Closing the gearbox of an outdoor actuator to IP67, this part passes a 4,000 N pull from the gear housing to the rear mount; 5,000 are needed a year. With z rearwards from its outer face and y from the rod axis towards the motor, the housing's rim lies at z -14, with radii of 36 mm round the rod and 39 mm round y 72, and M5 threads at (±36, 20), (±28.5, -28) and (±28, 88.5), those at (36, 20) and (-28, 88.5) with 7 mm locating sleeves that stand out 4 mm. The mount, on the rod axis, has a 28 mm pilot, a 38 mm flange that bears at z -6 and an M27 nut outside, 34 mm across flats, and its angle must be readable to 5°; an 8 mm gear pin at y 40.5 ends at z -4 and needs support, and an M16 cable gland and an M12 breather need places.

The pull enters at six screws and leaves at the mount's flange, so the floor works in bending round the mount. It is 5.5 mm thick there, up to y 35, and 3.5 mm beyond. Die-cast A380 gives that change of thickness, the bosses and the cored holes in one shot.

The screw heads sink 5 mm into pockets and end flush with the outer face. The rim closes metal to metal, with a 1.15 mm deep groove for a 1.5 mm cord. The gear pin slides into an 8.02 mm hole, so the cover goes on without force.

Outside, the mount's nut bears on a 35 mm spot face of bare metal. Round it are 72 engraved ticks, one every 5°. They start at 20 mm radius, just outside the nut's 19.6 mm corners. Gland and breather sit above, at (13, 92) and (0, 67.5), in bosses of their own.

The part in CadQuery (millimetres):

```python
"""Rear cover."""

import math
import cadquery as cq

MOTOR_Y = 72  # motor axis above the rod
STOCK = 0.5  # on cast faces that are machined
LEAD_IN = 0.5
M5_CLEAR = 5.5
SLIP = 0.05
ORING_GROOVE_W = 2
ORING_GROOVE_DEPTH = 1.15
BOX_R_ROD, BOX_R_MOTOR = 36, 39
BOX_FLOOR, COVER_WALL, COVER_FLOOR = 3.5, 4, 5.5
DRAFT = 1.5
X_SEAM = -14
COVER_SEAL_INSET = 1.9
BOSS_R, HEAD_POCKET_R, X_HEADS = 5.8, 5.1, -5
OUTER_SCREWS = [(s * x, y) for x, y in ((36, 20), (28.5, -28)) for s in (1, -1)]
UPPER_SCREWS = [(s * 28, 88.5) for s in (1, -1)]
COVER_SCREWS = OUTER_SCREWS + UPPER_SCREWS
DOWELS = [OUTER_SCREWS[0], UPPER_SCREWS[1]]
DOWEL_D = 7
COVER_PIN_DEPTH, COVER_DOWEL_DEPTH, COVER_THICK_TO = 4, 4.6, 35  # the floor is thicker round the mount
GLAND_AT, GLAND_D = (13, 92), 16  # M16 x 1.5
VENT_AT = (0, 67.5)
VENT_D = 12
X_PORT_BOSS = -6.5
TICKS, TICK_R0, TICK_R1, TICK_R2, TICK_DEPTH, TICK_ANGLE = 72, 20, 23.5, 25.5, 0.5, 60
LONG_TICK_EVERY = 9
MOUNT_PILOT, MOUNT_FLANGE_D, X_MOUNT_SEAT, MOUNT_SEAL_D = 28, 38, -6, 31
NUT_SEAT_D, X_MOUNT_NUT = 35, -0.2  # spot-faced and masked, so that the nut bears on bare metal
CLUTCH_PINION, OUTPUT_GEAR = (1.5, 14, 0.3), (1.5, 40, -0.3)
PIN_Y = OUTPUT_GEAR[0] * (OUTPUT_GEAR[1] + CLUTCH_PINION[1]) / 2
PIN_D = 8
X_PIN_REAR_BOSS = -7.5
PIN_SOCKET = PIN_D + 0.02
PIN_BOSS_R = 7.5


def round_corners(sketch, r):
    """Fillets the vertices at which a sketch's outline kinks."""
    edges = list(sketch.reset().clean().edges().vals())

    def kinks(v):
        a, b = [e.tangentAt(t) for e in edges for t in (0, 1) if (e.positionAt(t) - v.Center()).Length < 1e-4]
        return abs(a.dot(b)) < 0.999

    return sketch.reset().vertices().filter(kinks).fillet(r).reset()


def round_cutter(points):
    """A round piece, from the (diameter, z) corners of half its section."""
    return cq.Workplane("XZ").polyline([(d / 2, z) for d, z in points]).close().revolve(360, (0, 0, 0), (0, 1, 0))


def bore(d, depth, lead=LEAD_IN):
    """A flat-bottomed bore with a lead-in, up from z = 0."""
    return round_cutter([(0, 0), (d + 2 * lead, 0), (d, lead), (d, depth), (0, depth)])


def reamed(d, depth):
    """A blind reamed hole with the flat-bottomed pilot beyond it, up from z = 0."""
    return round_cutter([(0, 0), (d + 0.6, 0), (d, 0.3), (d, depth), (d - 0.2, depth), (d - 0.2, depth + 0.6), (0, depth + 0.6)])


def core_pin(d, height, draft):
    """A cone of diameter d at z = 0."""
    return round_cutter([(0, 0), (d, 0), (d - 2 * height * math.tan(math.radians(draft)), height), (0, height)])


def boss(r, height, draft=2, root=0.8):
    """A drafted boss of radius r, blended into the floor that it stands on; a negative height hangs down."""
    sunk = -math.copysign(0.5, height)
    tip = r - abs(height) * math.tan(math.radians(draft))
    half = (
        cq.Sketch()
        .polygon([(0, sunk), (r + root, sunk), (r + root, 0), (r, 0), (tip, height), (0, height), (0, sunk)])
        .vertices(cq.selectors.NearestToPointSelector((r, 0, 0)))
        .fillet(root)
        .reset()
    )
    return cq.Workplane("XZ").placeSketch(half).revolve(360, (0, 0, 0), (0, 1, 0))


def drafted(outline, wide_z, narrow_z, angle):
    """An outline that lies at wide_z, drawn in by the draft angle towards narrow_z."""
    prism = cq.Workplane("XY").placeSketch(outline).extrude(abs(narrow_z - wide_z), taper=angle)
    if narrow_z < wide_z:
        prism = prism.mirror("XY")
    return prism.translate((0, 0, wide_z))


def box_outline(inset=0):
    """The gearbox's plain outline: two arcs and their tangents."""
    low, high = BOX_R_ROD - inset, BOX_R_MOTOR - inset
    sine = (BOX_R_MOTOR - BOX_R_ROD) / MOTOR_Y
    cosine = math.sqrt(1 - sine**2)
    a, b = (low * cosine, -low * sine), (high * cosine, MOTOR_Y - high * sine)
    outline = (
        cq.Workplane("XY")
        .moveTo(*a)
        .lineTo(*b)
        .threePointArc((0, MOTOR_Y + high), (-b[0], b[1]))
        .lineTo(-a[0], a[1])
        .threePointArc((0, -low), a)
        .close()
    )
    return cq.Sketch().face(outline.val())


def box_outside():
    return round_corners(box_outline().push(OUTER_SCREWS).circle(BOSS_R), 3)


def box_inside(outer_boss, upper_boss, wall, blend):
    outline = (
        box_outline(wall)
        .push(OUTER_SCREWS)
        .circle(outer_boss, mode="s")
        .push(UPPER_SCREWS)
        .circle(upper_boss, mode="s")
    )
    return round_corners(outline, blend)


def cover_seal_line():
    """Runs along the rim, and inside the screws."""
    line = box_outline(COVER_SEAL_INSET)
    for place in COVER_SCREWS:
        d = DOWEL_D if place in DOWELS else M5_CLEAR
        line = line.push([place]).circle(d / 2 + COVER_SEAL_INSET, mode="s")
    return round_corners(line, 3.7)


def parallel(line, distance):
    """The wire that runs beside a smooth outline of lines and arcs."""
    edges = list(line.wires().val().Edges())
    at = edges[0].positionAt(0)
    pieces = []
    while edges:
        edge, start = min(
            ((e, t) for e in edges for t in (0, 1)),
            key=lambda end: (end[0].positionAt(end[1]) - at).Length,
        )
        edges.remove(edge)
        shift = distance if start == 0 else -distance
        points = []
        for t in (start, 0.5):
            p, along = edge.positionAt(t), edge.tangentAt(t)
            points.append((p.x - shift * along.y, p.y + shift * along.x))
        pieces.append((edge.geomType(), *points))
        at = edge.positionAt(1 - start)

    side = cq.Workplane("XY").moveTo(*pieces[0][1])
    for (kind, _, middle), (_, end, _) in zip(pieces, pieces[1:] + pieces[:1]):
        side = side.lineTo(*end) if kind == "LINE" else side.threePointArc(middle, end)
    return side.close().val()


def seal_groove(line):
    """The groove for a moulded seal, up from z = 0."""
    sides = [parallel(line, way * ORING_GROOVE_W / 2) for way in (1, -1)]
    return cq.Workplane("XY").add(sides).toPending().extrude(ORING_GROOVE_DEPTH)


def cover_room(rim):
    thin = (
        box_outline(COVER_WALL + 1.7)
        .push(UPPER_SCREWS)
        .circle(HEAD_POCKET_R + 4.3, mode="s")
        .push([(0, COVER_THICK_TO - 50)])
        .rect(100, 100, mode="s")
    )
    return (
        drafted(box_inside(HEAD_POCKET_R + 4.2, HEAD_POCKET_R + 2.6, COVER_WALL, 5), rim, -COVER_FLOOR, 3)
        .faces(">Z")
        .edges()
        .fillet(1.2)
        .union(drafted(round_corners(thin, 5), -COVER_FLOOR, -BOX_FLOOR, 10))
        .faces(">Z")
        .edges()
        .fillet(1)
        # way for the gland's tap, past a screw's boss
        .union(core_pin(GLAND_D + 1.6, X_PORT_BOSS - rim, 3).translate((*GLAND_AT, rim)))
    )


def cover_casting():
    """The rear cover as it leaves the die."""
    rim = X_SEAM - STOCK
    casting = (
        drafted(box_outline(), rim, 0, DRAFT)
        .faces(">Z")
        .edges()
        .fillet(1.5)
        .union(drafted(box_outside(), rim, X_HEADS, DRAFT))
        .cut(cover_room(rim))
        .union(boss(MOUNT_FLANGE_D / 2 + 1, X_MOUNT_SEAT - STOCK + COVER_FLOOR, 10, 0.5).translate((0, 0, -COVER_FLOOR)))
        .union(boss(PIN_BOSS_R, X_PIN_REAR_BOSS - STOCK + BOX_FLOOR, 4).translate((0, PIN_Y, -BOX_FLOOR)))
    )
    for place, d in ((GLAND_AT, GLAND_D), (VENT_AT, VENT_D)):
        casting = casting.union(boss(d / 2 + 3, X_PORT_BOSS + BOX_FLOOR, 6).translate((*place, -BOX_FLOOR)))
        casting = casting.cut(core_pin(d - 2, -X_PORT_BOSS, 4).translate((*place, X_PORT_BOSS)))
    # pockets for the screw heads, open outwards through the cover's side
    for x, y in COVER_SCREWS:
        outward = math.degrees(math.atan2(y - MOTOR_Y, x) if (x, y) in UPPER_SCREWS else math.atan2(min(y, 0), x))
        middle = cq.Location((x, y, 0), (0, 0, 1), outward) * cq.Location((5, 0, 0))
        pocket = cq.Sketch().push([middle]).slot(10, 2 * HEAD_POCKET_R).reset()
        casting = casting.cut(drafted(pocket, 0, X_HEADS, 4.5))
    # cored holes
    casting = casting.cut(
        core_pin(MOUNT_PILOT - STOCK, STOCK - X_MOUNT_SEAT, 4).translate((0, 0, X_MOUNT_SEAT - STOCK))
    ).cut(core_pin(PIN_D - STOCK, COVER_PIN_DEPTH + STOCK, 4.1).translate((0, PIN_Y, X_PIN_REAR_BOSS - STOCK)))
    for x, y in COVER_SCREWS:
        casting = casting.cut(core_pin(M5_CLEAR - STOCK, X_HEADS - rim, 3.2).translate((x, y, rim)))
    return casting


def tick(end):
    """One engraved tick of the scale by which the rear mount's angle is set."""
    half = TICK_DEPTH * math.tan(math.radians(TICK_ANGLE / 2))
    groove = (
        cq.Workplane("YZ", origin=(TICK_R0, 0, 0))
        .polyline([(-half, 0), (0, -TICK_DEPTH), (half, 0)])
        .close()
        .extrude(end - TICK_R0)
    )
    for x in (TICK_R0, end):
        tip = cq.Solid.makeCone(0, half, TICK_DEPTH, cq.Vector(x, 0, -TICK_DEPTH), cq.Vector(0, 0, 1))
        groove = groove.union(cq.Workplane(obj=tip))
    return groove


def disc(d, height, x=0, y=0, z=0):
    """A cylinder that stands at a place; a negative height hangs down."""
    return cq.Workplane("XY", origin=(x, y, z)).circle(d / 2).extrude(height)


cover = (
    cover_casting()
    .cut(cq.Workplane("XY", origin=(0, 0, X_SEAM)).rect(300, 300).extrude(-2 * STOCK))
    .cut(seal_groove(cover_seal_line()).translate((0, 0, X_SEAM)))
)

# the mount's seat, with its seal and nut
cover = (
    cover.cut(
        cq.Workplane("XY", origin=(0, 0, X_MOUNT_SEAT))
        .circle(MOUNT_SEAL_D / 2 + ORING_GROOVE_W)
        .circle(MOUNT_SEAL_D / 2)
        .extrude(ORING_GROOVE_DEPTH)
    )
    .cut(disc(NUT_SEAT_D, X_MOUNT_NUT))
    .cut(disc(MOUNT_FLANGE_D + 4, -1, z=X_MOUNT_SEAT))
    .cut(bore(MOUNT_PILOT, -X_MOUNT_SEAT).translate((0, 0, X_MOUNT_SEAT)))
)

# the pin's socket
cover = cover.cut(disc(18, -1, 0, PIN_Y, X_PIN_REAR_BOSS)).cut(
    reamed(PIN_SOCKET, COVER_PIN_DEPTH).translate((0, PIN_Y, X_PIN_REAR_BOSS))
)

# dowels, screws and ports
for x, y in DOWELS:
    cover = cover.cut(reamed(DOWEL_D + SLIP, COVER_DOWEL_DEPTH).translate((x, y, X_SEAM)))
for x, y in COVER_SCREWS:
    cover = cover.cut(disc(M5_CLEAR, X_SEAM - X_HEADS, x, y, X_HEADS))
for place, d in ((GLAND_AT, GLAND_D), (VENT_AT, VENT_D)):
    cover = cover.cut(disc(d, X_PORT_BOSS, *place))

# the scale
short_tick, long_tick = tick(TICK_R1), tick(TICK_R2)
scale = cq.Workplane("XY")
for k in range(TICKS):
    mark = short_tick if k % LONG_TICK_EVERY else long_tick
    scale = scale.add(mark.rotate((0, 0, 0), (0, 0, 1), 360 * k / TICKS))
cover = cover.cut(scale)

result = cover
```
